Design a cover for the electronics under a drone's motor. It must come off without a plug being pulled, and it bears no load. Datum: the rotor's axis at the height of the arm's axis, x outward. It closes against a plate whose underside is at z = 14, from x = −58 to 58, 62 mm wide, half-round outside, with tapped M3 holes at (42, ±20) and (−10, ±25). The 16 mm arm enters from the inner end, in clamps that reach down to z = −14. Below them hangs a speed controller, 64 × 34 mm, centred at x = −10, from z = −14 to −27, fins down; it needs air. Its plugs and leads turn round in the outer end, above z = −14. Three motor leads drop in over the plate's inner end, at y = −19 to −27 and z = 6. Sun and dust; 40 a year.

Forty a year of a hollow, two-level shape with no load suits printing, and ASA stands sunlight. The wall is 1.6 mm.

A shallow tub follows the plate's outline down to z = −21, enough for clamps and plugs. Only the controller needs more, so a 74 × 43 mm belly goes down to −41. It leaves 12 mm of air under the fins, and five 24 × 4 mm slots in its floor.

To drop off downward, everything that enters must do so through an open rim. The arm's mouth is 20 mm wide and open at the top, 2 mm clear of the tube at its sides and below, and also lets air in. A notch 11 mm deep in one corner takes the motor leads.

Four screws go up from below through 9.4 mm bosses that merge with the wall, their heads sunk 3 mm. The pod prints belly down, with support under the tub's floor.

The model, in CadQuery:

```python
"""Pod. Only a cover: it comes off without a plug being pulled."""

import cadquery as cq

CLAMP_SPAN = 28  # height of the arm's clamps, half of it above the arm's axis
CLAMP_FACE = CLAMP_SPAN / 2
POD_L, POD_W, POD_CORNER, POD_EDGE, POD_WALL = 116, 62, 14, 3, 1.6
POD_FLOOR, POD_NOSE = -21, (POD_L - POD_W) / 2
BELLY_X, BELLY_L, BELLY_W, BELLY_FLOOR, BELLY_CORNER, BELLY_EDGE = -10, 74, 43, -41, 8, 4
POD_SCREWS = [(x, side * y) for x, y in ((42, 20), (BELLY_X, 25)) for side in (1, -1)]
POD_BOSS_D, POD_HOLE, POD_HEAD_D, POD_HEAD_DEEP, POD_MOUTH = 9.4, 3.5, 6.2, 3, 20
VENT_L, VENT_W, VENT_PITCH, VENTS = 24, 4, 8, 5
NOTCH_Y, NOTCH_L, NOTCH_H = -18, 10, 11  # for the motor's leads, in a corner of the pod's rim


def pod_outline(z, inset=0):
    """Round at the outer end, with blunt corners at the inner one."""
    x, y, corner = inset - POD_L / 2, POD_W / 2 - inset, POD_CORNER - inset
    return (
        cq.Workplane("XY", origin=(0, 0, z))
        .moveTo(POD_NOSE, -y)
        .threePointArc((POD_NOSE + y, 0), (POD_NOSE, y))
        .lineTo(x + corner, y)
        .tangentArcPoint((x, y - corner), relative=False)
        .lineTo(x, corner - y)
        .tangentArcPoint((x + corner, -y), relative=False)
        .close()
    )


def pod_body(inset):
    """Tub and belly; with the wall as inset, the room in them."""
    tub = (
        pod_outline(POD_FLOOR + inset, inset)
        .extrude(CLAMP_FACE - POD_FLOOR)
        .faces("<Z").edges().fillet(POD_EDGE - inset)
    )
    belly = (
        cq.Workplane("XY", origin=(BELLY_X, 0, BELLY_FLOOR + inset))
        .rect(BELLY_L - 2 * inset, BELLY_W - 2 * inset)
        .extrude(-BELLY_FLOOR)
        .edges("|Z").fillet(BELLY_CORNER - inset)
        .faces("<Z").edges().fillet(BELLY_EDGE - inset)
    )
    return tub.union(belly)


pod = pod_body(0).cut(pod_body(POD_WALL))

# screw bosses, which run into the wall
boss_floor = POD_FLOOR + POD_WALL
boss_limit = pod_outline(boss_floor, POD_WALL / 2).extrude(CLAMP_FACE - boss_floor)
for x, y in POD_SCREWS:
    outward = (max(x - POD_NOSE, 0), y, 0)
    boss = (
        cq.Workplane(cq.Plane(origin=(x, y, boss_floor), xDir=outward, normal=(0, 0, 1)))
        .center(POD_BOSS_D / 2, 0)
        .slot2D(2 * POD_BOSS_D, POD_BOSS_D)
        .extrude(CLAMP_FACE - boss_floor)
    )
    pod = pod.union(boss.intersect(boss_limit))

screws = cq.Workplane("XY", origin=(0, 0, POD_FLOOR)).pushPoints(POD_SCREWS)
pod = pod.cut(screws.circle(POD_HOLE / 2).extrude(CLAMP_FACE - POD_FLOOR))
pod = pod.cut(screws.circle(POD_HEAD_D / 2).extrude(POD_HEAD_DEEP))

# the tube and the cooling air come in here
mouth = (
    cq.Workplane("YZ", origin=(-POD_L / 2, 0, CLAMP_FACE))
    .slot2D(2 * CLAMP_FACE + POD_MOUTH, POD_MOUTH, 90)
    .extrude(NOTCH_L)
)
# and the motor's leads here
notch = (
    cq.Workplane("YZ", origin=(-POD_L / 2, NOTCH_Y - POD_W / 4, CLAMP_FACE))
    .rect(POD_W / 2, 2 * NOTCH_H)
    .extrude(NOTCH_L)
    .edges("|X").fillet(2)
)
# vents under the heat sink
vents = (
    cq.Workplane("XY", origin=(BELLY_X, 0, BELLY_FLOOR))
    .rarray(VENT_PITCH, 1, VENTS, 1)
    .slot2D(VENT_L, VENT_W, 90)
    .extrude(POD_WALL)
)

result = pod.cut(mouth).cut(notch).cut(vents)
```
